- Task: draw in plastic pellets, melt them and pump at least 4 kg/h at 100 rpm (melt density 0.95 g/cm³).
- Heights are from the nozzle's inner face, upward.
- Barrel bore: 20 mm. Zones at 350, 350 and, at the top, 250 °C.
- Pellets enter from the side between 227 and 259 mm.
- Thrust bearing: 15 mm bore, 284 to 295 mm, loaded upward.
- Coupling: C45 steel, 15 mm bore with a 5 mm keyway, from 295 mm. The motor's shaft begins at 323 mm.
- Melt pressure: 100 bar, which gives 3.1 kN of thrust.
- Torque: 35 N m rated, 70 N m peak.
- Abrasive, glass-filled plastics occur.
- 25 a year.

Output sets the last channel. With a lead of 20 mm, a land of 3 mm and a root of 16.6 mm, the channel is 1.6 mm deep and drags along about 1.3 cm³/s at 100 rpm. That is 4.5 kg/h before back-pressure.

Pellets need more depth, so the feed zone's root is 12 mm for four turns. Six turns of compression follow, then three of metering. The root grows in steps of about 0.3 mm a side, because our lathe cuts no tapered thread.

The 12 mm root is also the weakest section: 35 N m gives 103 MPa of torsion there, and the peak twice that. Hardened 42CrMo4 bears it, and hard chrome on the flight resists glass fibre.

The flight is ground to 19.85 mm before chroming. Above the feed opening the screw stays plain for 18 mm, which keeps pellets out of the bearing. Its shoulder passes the thrust to the bearing. The 15 mm end has a keyseat and stops 1 mm short of the motor's shaft.

In C45 the coupling is too soft for that keyseat. The 5 x 5 x 16 key bears on it with a flank of 11 x 2 mm: 212 MPa at 35 N m and 424 MPa at the peak, while normalized C45 yields at about 305 MPa. The motor's key is just as short and presses as hard, so a longer keyseat in the screw alone would not save the coupling. So the coupling's designer is asked to make it, in the same shape, of quenched and tempered 42CrMo4, which yields at about 750 MPa, before the extruder runs. The keys are of bright-drawn C45, which bears 500 MPa, and the screw's keyseat stays 16 mm long.

CAD program (CadQuery, mm):

```python
"""Extruder screw, tip down; z = 0 lies 335 above the nozzle's inner face. The root thickens by 0.3 a side at each turn of the compression zone, since the lathe's thread passes cannot taper."""

import cadquery as cq

KEYS = {5: (5, 16, 3, 2.3)}  # DIN 6885 by width: height, length, depth in shaft and in hub
LEAD_IN = 0.5
SEAT = 0.012  # a bearing's seat on a shaft, k5 to m5

BEARINGS = {
    "7202": ("sealed angular contact ball bearing", 15, 35, 11),
}
FEED_TOP = -37
SCREW_D, SCREW_LEAD, SCREW_LAND, SCREW_TIP, SCREW_START = 19.85, 20, 3, -328, 1  # before its chrome
METERING, COMPRESSION, FEEDING = (16.6, 3), 6, (12, 4)  # the screw's zones as (root diameter, turns), and the turns between them: 4.5 kg/h at 100 rpm
SCREW_ROOT = [METERING, *((round(METERING[0] + (FEEDING[0] - METERING[0]) * (k + 1) / (COMPRESSION + 1), 1), 1) for k in range(COMPRESSION)), FEEDING]
LANTERN_PILOT = 3
THRUST_SEAT = FEED_TOP - LANTERN_PILOT - BEARINGS["7202"][3]
SHAFT_TOP = -13

screw_r = SCREW_D / 2
shaft_r = (15 + SEAT) / 2

# the turned body
part = (
    cq.Workplane("XZ")
    .polyline([
        (0, SCREW_TIP),
        (screw_r - LEAD_IN, SCREW_TIP),
        (screw_r, SCREW_TIP + LEAD_IN),
        (screw_r, THRUST_SEAT - LEAD_IN),
        (screw_r - LEAD_IN, THRUST_SEAT),
        (shaft_r, THRUST_SEAT),
        (shaft_r, SHAFT_TOP - LEAD_IN),
        (shaft_r - LEAD_IN, SHAFT_TOP),
        (0, SHAFT_TOP),
    ])
    .close()
    .revolve(360, (0, 0, 0), (0, 1, 0))
)

# the keyseat
width = 5
_, length, depth, _ = KEYS[width]
keyseat = cq.Workplane("YZ", origin=(15 / 2, 0, -24)).slot2D(length, width, 90).extrude(-depth)
part = part.cut(keyseat)

# the screw's channel, turn by turn
helix = cq.Wire.makeHelix(SCREW_LEAD, SCREW_LEAD, screw_r)
for k, root in enumerate(d for d, turns in SCREW_ROOT for _ in range(turns)):
    channel = (
        cq.Workplane("XZ")
        .moveTo(root / 2, SCREW_LAND - SCREW_LEAD)
        .rect(screw_r + 1 - root / 2, SCREW_LEAD - SCREW_LAND, centered=False)
        .sweep(helix, isFrenet=True, clean=False)
        .translate((0, 0, SCREW_TIP + k * SCREW_LEAD - SCREW_START))
    )
    part = part.cut(channel, clean=False)

result = part
```
